This is a dummy instrument rail on the side wall of an indoor display rover, seen from close by and sometimes touched. It stands upright on a flat wall of 3 mm sheet that is 150 mm high. Two 4.2 × 13 mm tapping screws come through the wall from inside, on one vertical line, 30 mm below and 45 mm above the datum. The datum lies 82 mm above the wall's lower edge. A canister ends 32 mm to the left of the screw line, and an instrument plate begins 21 mm to its right. A 5 mm dummy cable is to end on the rail's face, on the screw line and 20 mm above the datum. The rail carries nothing else. Two are needed a year.

The rail only has to look like equipment and stay on the wall, so I print it in PA12 and paint it; two a year need no tool. It is a block 24 mm wide, 126 mm high and 16 mm deep. That leaves 20 mm to the canister and 9 mm to the plate.

The screws reach 10 mm beyond the wall. Their 3.3 mm pilot holes are 12 mm deep, so the points do not bottom, and 4 mm of nylon closes the front face. No fastener shows.

Two grooves, 3 mm wide, 5 mm deep and 100 mm long, make the block read as a rail. They lie 8 mm to either side of the screw line. The 13 mm land between them keeps almost 5 mm of material beside each pilot hole, and has room for the dummy cable's socket.

Glued end-on to the land, that cable would hang on 20 mm² of painted nylon, and a visitor's tug could pull it off. So it is glued into a blind hole 5.5 mm in diameter and 10 mm deep, on the screw line and 20 mm above the datum, where the glue grips almost 160 mm² of its side. That leaves 6 mm of nylon behind the hole and almost 4 mm to each groove.

The part in build123d (millimetres):

```python
"""Wall rail."""

from build123d import *

PILOT = 3.3
SOCKET_AT, SOCKET_D, SOCKET_DEPTH = (0, 20), 5.5, 10  # the 5 mm dummy cable is glued into it
UP, DOWN = (Align.CENTER, Align.CENTER, Align.MIN), (Align.CENTER, Align.CENTER, Align.MAX)
CUT, FLIP = Mode.SUBTRACT, Rot(180, 0, 0)


def at_height(points, z, turn=Rot(0, 0, 0)):
    return [Pos(x, y, z) * turn for x, y in points]


WALL_RAIL_HOLES = [(0, -30), (0, 45)]


def drill(places, d, depth):
    """Holes that go down the -z of each place."""
    with Locations(*places):
        Cylinder(d / 2, depth, align=DOWN, mode=CUT)


with BuildPart() as rail:
    Box(24, 126, 16, align=UP)
    with Locations((-8, 0, 16), (8, 0, 16)):
        Box(3, 100, 5, align=DOWN, mode=CUT)
    drill(at_height(WALL_RAIL_HOLES, 0, FLIP), PILOT, 12)
    drill(at_height([SOCKET_AT], 16), SOCKET_D, SOCKET_DEPTH)

result = rail.part
```
